The parachute hangs on this part, so it comes first: 500 N from the cord, straight up or from any side. Coordinates from the middle of the axle, x rearward, y right, z up, in mm.

- End plate: inner face at y = 70. M3 screws at (x, z) = (2, 23) and (16.5, 16) reach 6 beyond it.
- Roof: underside at z = 27, open over x -3 to 20.5, y 25.5 to 61.5.
- Plastic housing: top at z = 47, opening x 9.5 to 20.5, y 52 to 61.5. The cord must not touch it.
- Servo: case 12 × 23, long in y, centred at (3.5, 44.8). Tabs rest at z = 30; two M2 screws 28 apart.
- Pin: 3 in diameter, along y at x = 15, z = 35. Its tip is at y = 61 when locked and draws back 7.3. Its 6 mm head stays below y = 38.1.
- Horn and link: a 13 mm disc turns about (3.5, 50.5) at z = 43.2 to 45. A 1.5 mm wire, level at z = 40.6, runs from it over the bracket to the pin's head.
- Gearmotor: 25 in diameter on the axle, so it reaches up to z = 12.5 under the bracket.
- Cord: a loop of 2 mm braid, caught by the pin.

Ten a year, dusty sites.

Cord, pin, servo and end plate meet in one piece, so the load crosses no joint before the two M3 screws. I mill it from 6061-T6 and hard anodise it against wear by pin and cord.

The eye is a 10 × 8.5 mm column up to z = 47.3, just above the plastic. Its slot is 7.5 × 4.5 mm, wide enough to push the loop in, with a 1 mm radius at the mouth for the cord. A level 500 N pull turns over the lip there, and so presses it outward and down with 500 N each. Along x it bends the column by 500 × (7.5 + 4.75) = 6,125 N mm, which with the downward load makes about 80 MPa. The worst is at 45° between x and y: 354 × 7.5 + 500 × 3.8 = 4,550 N mm along x and 354 × 7.5 + 500 × 2.3 = 3,800 N mm along y make about 87 MPa at the column's corner, the downward load included. 6061-T6 yields at about 275.

The pin runs in 3.1 mm holes on both sides of the slot, 2 mm long outside and 15.5 mm inside, so it is held at both ends and stays guided when drawn.

The foot is 13.8 mm high. A level cord lies on the eye with its middle at z = 48.3, which is 35.3 above the foot's lower edge. The worst level pull puts 500 × 35.3 × 10 / (10² + 3²) = 1,620 N on the upper screw. The servo drops into an open-sided bay with 0.5 mm play.

The part in CadQuery (millimetres):

```python
"""Release bracket."""

import math
import cadquery as cq

BODY_W, BODY_L = 57, 148
HALF = BODY_W / 2
COVER_T = 1
LINER_T = 0.5
INSIDE = HALF - COVER_T - LINER_T
FLANGE_T = 2
LAND_T = 2
LAND_PLAY = 0.2
RAIL_L = BODY_L - 2 * FLANGE_T
MOTOR_Y = RAIL_L / 2 - LAND_T
HOUSING_H = 18.5
SERVO_X = 3.5
SERVO_Y = 50.5
SERVO_L = 23
SERVO_NOSE = 5.8
SERVO_PITCH = 28
SERVO_MID = SERVO_Y + SERVO_NOSE - SERVO_L / 2
SERVO_SCREWS = [(SERVO_X, SERVO_MID + way * SERVO_PITCH / 2) for way in (-1, 1)]
DECK_Z, DECK_T, DECK_X0, DECK_X1, DECK_Y0, DECK_Y1 = 30, 4, -2.5, 20, 27.5, 61
FOOT_Y, FOOT_Z0, FOOT_Z1, FOOT_TAP, FOOT_DRILL = 50, 13, INSIDE - LAND_PLAY, 7.5, 9
FOOT_SCREWS = [(2, 23), (16.5, 16)]
GUIDE_X, GUIDE_Y, GUIDE_TOP, GAP_Y0, GAP_Y1, GAP_L, GAP_Z = 10, 39, 38.8, 54.5, 59, 7.5, 30.5
EYE_BOX = (GUIDE_X, DECK_X1, GAP_Y0 - 2, DECK_Y1)
EYE_R = 3
EYE_TOP = HALF + HOUSING_H + 0.3
EYE_MOUTH_R = 1
SERVO_ROOM, MILL_R, SERVO_TAP, SERVO_DRILL = 0.5, 2.1, 4.8, 5.6
PIN_X = 15
PIN_Z = 35
PIN_HOLE = 3.1


def rounded_box(x0, x1, y0, y1, radius, z0, z1):
    return (
        cq.Workplane("XY", origin=(x0, y0, z0))
        .box(x1 - x0, y1 - y0, z1 - z0, centered=False)
        .edges("|Z")
        .fillet(radius)
    )


def blind_tap(tap_depth, drill_depth, thread=3, drill=2.5, point_angle=118):
    """A blind tapped hole that goes from z = 0 downward."""
    cone = drill / 2 / math.tan(math.radians(point_angle / 2))
    return (
        cq.Workplane("XZ")
        .polyline([
            (0, 0),
            (0, -drill_depth - cone),
            (drill / 2, -drill_depth),
            (drill / 2, -tap_depth),
            (thread / 2, -tap_depth),
            (thread / 2, 0),
        ])
        .close()
        .revolve(360, (0, 0), (0, 1))
    )


side = [
    (DECK_Y0, DECK_Z - DECK_T),
    (FOOT_Y, DECK_Z - DECK_T),
    (FOOT_Y, FOOT_Z0),
    (MOTOR_Y, FOOT_Z0),
    (MOTOR_Y, FOOT_Z1),
    (DECK_Y1, FOOT_Z1),
    (DECK_Y1, DECK_Z),
    (DECK_Y0, DECK_Z),
]
bracket = cq.Workplane("YZ").workplane(offset=DECK_X0).polyline(side).close().extrude(DECK_X1 - DECK_X0)

# the bay for the servo
bay = SERVO_L / 2 + SERVO_ROOM
bracket = bracket.cut(
    rounded_box(DECK_X0 - 2 * MILL_R, GUIDE_X, SERVO_MID - bay, SERVO_MID + bay, MILL_R, 0, DECK_Z)
)

guide = cq.Workplane("XY", origin=(GUIDE_X, GUIDE_Y, DECK_Z)).box(
    DECK_X1 - GUIDE_X, DECK_Y1 - GUIDE_Y, GUIDE_TOP - DECK_Z, centered=False
)
bracket = bracket.union(guide).union(rounded_box(*EYE_BOX, EYE_R, GUIDE_TOP, EYE_TOP))

gap = (  # the parachute's loop lies here
    cq.Workplane("XY", origin=(PIN_X, (GAP_Y0 + GAP_Y1) / 2, GAP_Z))
    .slot2D(GAP_L, GAP_Y1 - GAP_Y0)
    .extrude(EYE_TOP - GAP_Z)
)
bracket = bracket.cut(gap)
bracket = bracket.newObject(bracket.faces(">Z").val().innerWires()).edges().fillet(EYE_MOUTH_R)

pin_hole = cq.Workplane("XZ", origin=(PIN_X, DECK_Y1, PIN_Z)).circle(PIN_HOLE / 2).extrude(DECK_Y1)
bracket = bracket.cut(pin_hole)

for x, y in SERVO_SCREWS:
    bracket = bracket.cut(blind_tap(SERVO_TAP, SERVO_DRILL, 2, 1.6).translate((x, y, DECK_Z)))

foot_tap = blind_tap(FOOT_TAP, FOOT_DRILL).rotate((0, 0, 0), (1, 0, 0), -90)
for x, z in FOOT_SCREWS:
    bracket = bracket.cut(foot_tap.translate((x, MOTOR_Y, z)))

result = bracket
```
